On top of each leg rest of a massage chair lies a small cushion for the hollow of the knee. We need its outer skin, drawn over a foam block that will be made to match. The cushion sits on a flat steel plate between two upright hinge ears, which rise 25 mm above the plate, and should stay below their tops. The plate is 80 mm from front to back, and the cushion hangs 25 mm over its front edge and 5 mm over its rear edge. Fixed hinge lugs inside the ears leave 156 mm of width. The ends of the 12 mm hinge pins, which turn with the leg rest, leave only 149 mm; their axis lies 8 mm above the plate and 13 mm ahead of the cushion's rear edge. Two tube ends stand 5 mm out of the plate under the foam, 62 mm to each side of the middle. The skin carries about 80 N of a resting leg, is rubbed by clothing every day and has to be wiped clean. 3,000 a year.

The skin is touched and rubbed, so I use the 1.2 mm leather of an ordinary cushion. It is drawn over a last of the pad's shape and glued down by two flaps under the foam. That gives a cap without seams, which would press into the back of the knee.

The outline is set out at 150 x 108 mm, but each side bows out by 1 mm between its corners. At 152 mm wide the skin leaves 2 mm to each hinge lug. It is 110 mm from front to back. Its rounded rear corners clear the pin ends by only 0.1 mm, so the soft skin will touch them; they turn with the cushion and don't saw at it. A height of 20 mm stays 5 mm below the ears, and still leaves about 12 mm of foam above the middle of each tube end.

Leather draws smoothly only over soft shapes. The corners in plan have 16 mm radius, and the side rises almost straight before it rolls over into a flat top that begins 14 mm inside the edge. Between the flaps the underside is open for the foam.

The rim alone can't be glued down all round: it lies 25 mm beyond the plate in front and 5 mm behind. So the skin has a flap of 40 mm along its front edge and one of 20 mm along its rear edge. The front one is 110 mm wide and ends short of the round corners, where it would pucker; the rear one is 90 mm wide to pass between the tube ends. Both turn in under the foam, and each has 15 mm to be glued to the plate. I ask the foam's designer to cut the block 1.2 mm shallower over them. The sides do stand on the plate, but only with the leather's cut edge, and 1.2 mm is too narrow for glue to hold. The tube ends leave no room for a flap along the whole side, so the skin is also glued to the sides of the foam, and the foam to the plate. The skin goes onto the foam first, and then both go onto the plate.

CAD program (FreeCAD, mm):

```python
"""Knee pad cover."""

import math

import FreeCAD as App
import Part
from FreeCAD import Vector

LEATHER = 1.2
KNEE_PAD = (150, 108, 20)
EDGE_Y = 55  # the front and rear edges, where they bow out most
FRONT_FLAP, REAR_FLAP = (110, 40), (90, 20)  # width, length from the edge; they turn in under the foam and are glued to the plate


def neighbours(points):
    return zip(points[-1:] + points[:-1], points, points[1:] + points[:1])


def outward(points):
    """The unit normal at each point of a closed outline."""
    way = math.copysign(1, sum(p[0] * b[1] - b[0] * p[1] for _, p, b in neighbours(points)))
    return [(way * (b[1] - a[1]) / math.dist(a, b), way * (a[0] - b[0]) / math.dist(a, b)) for a, _, b in neighbours(points)]


def shrunk(points, about, across, along=None):
    """The outline scaled about a point."""
    return [(about[0] + (u - about[0]) * across, about[1] + (v - about[1]) * (along or across)) for u, v in points]


def spans(points, like):
    """The cubic spans of a smooth closed curve through points, paced by the chords of the outline like."""
    chords = [math.dist(p, b) for _, p, b in neighbours(like)]
    slopes = [[(b[k] - a[k]) / (c0 + c1) for k in range(3)] for (a, _, b), (c0, c1, _) in zip(neighbours(points), neighbours(chords))]
    return [[p, tuple(p[k] + s[k] * c / 3 for k in range(3)), tuple(b[k] - t[k] * c / 3 for k in range(3)), b] for (_, p, b), (_, s, t), c in zip(neighbours(points), neighbours(slopes), chords)]


def contour(points, like):
    edges = []
    for span in spans(points, like):
        curve = Part.BezierCurve()
        curve.setPoles([Vector(*p) for p in span])
        edges.append(curve.toShape())
    return Part.Wire(edges)


def net(rows, wall):
    """The control net of the rows, or of the face that lies one wall inside them."""
    normals, out = [outward(points) for _, points in rows], []
    leans = [[math.atan2((p[0] - q[0]) * n[0] + (p[1] - q[1]) * n[1], h1 - h0) for p, q, n in zip(a, b, ns)] for (h0, a), (h1, b), ns in zip(rows, rows[1:], normals)]
    for k, (height, points) in enumerate(rows):
        row = []
        for i, (p, n) in enumerate(zip(points, normals[k])):
            below, above = leans[max(k - 1, 0)][i], leans[k][i] if k < len(leans) else math.pi / 2
            reach = wall / math.cos((above - below) / 2)
            drawn, sunk = (reach * math.cos((above + below) / 2), reach * math.sin((above + below) / 2)) if k else (wall / math.cos(above), 0)
            row.append((p[0] - n[0] * drawn, p[1] - n[1] * drawn, height - sunk))
        out.append(row)
    return out


def patches(grid, like):
    """A ring of Bezier patches over a control net, and its flat crown."""
    faces = []
    for column in zip(*(spans(row, like) for row in grid)):
        surface = Part.BezierSurface()
        surface.increase(3, 3)
        for i, span in enumerate(column, 1):
            for j, p in enumerate(span, 1):
                surface.setPole(i, j, Vector(*p))
        faces.append(surface.toShape())
    return faces + [Part.Face(contour(grid[-1], like))]


def dome(rows, under=0):
    """A smooth solid that rises from the first row (height, outline) to a flat crown at the last; the rows between pull it like a spline's handles. Its face lies under the rows by so much."""
    grid, like = net(rows, under), rows[0][1]
    skin = Part.Compound([Part.Face(contour(grid[0], like))] + patches(grid, like))
    skin.sewShape()
    return Part.makeSolid(skin.Shells[0])


def hollow(rows, wall):
    """The dome as a shell that is open at its rim."""
    return dome(rows).cut(dome(rows, wall))


def pad(size, corner, edge):
    """Rows of a rectangular pad (width, length, height) with round corners, and a flat top inside its edge."""
    points = soft_rectangle(*size[:2], corner)
    return [(h * size[2], shrunk(points, (0, 0), 1 - 2 * e / size[0], 1 - 2 * e / size[1])) for h, e in ((0, 0), (0.65, 0.05 * size[2]), (1, 0.4 * edge), (1, edge))]


def soft_rectangle(width, length, corner):
    return [(a * (width / 2 - corner) + corner * cos(90 * k + t), b * (length / 2 - corner) + corner * sin(90 * k + t)) for k, (a, b) in enumerate(((1, 1), (-1, 1), (-1, -1), (1, -1))) for t in (0, 45, 90)]


def sin(degrees):
    return math.sin(math.radians(degrees))


def cos(degrees):
    return math.cos(math.radians(degrees))


def brick(x, y, z):
    """The box between pairs of coordinates."""
    return Part.makeBox(*(abs(b - a) for a, b in (x, y, z)), Vector(min(x), min(y), min(z)))


KNEE_PAD_ROWS = pad(KNEE_PAD, 16, 14)
rows = KNEE_PAD_ROWS

leather = hollow(rows, LEATHER)
for side, (width, length) in ((-1, FRONT_FLAP), (1, REAR_FLAP)):  # each flap starts inside the skin's wall
    flap = dome(rows, LEATHER / 2).common(brick((-width / 2, width / 2), (side * (EDGE_Y - length), side * (EDGE_Y + 5)), (-1, LEATHER)))
    leather = leather.fuse(flap).removeSplitter()

result = leather
Part.show(result)
```
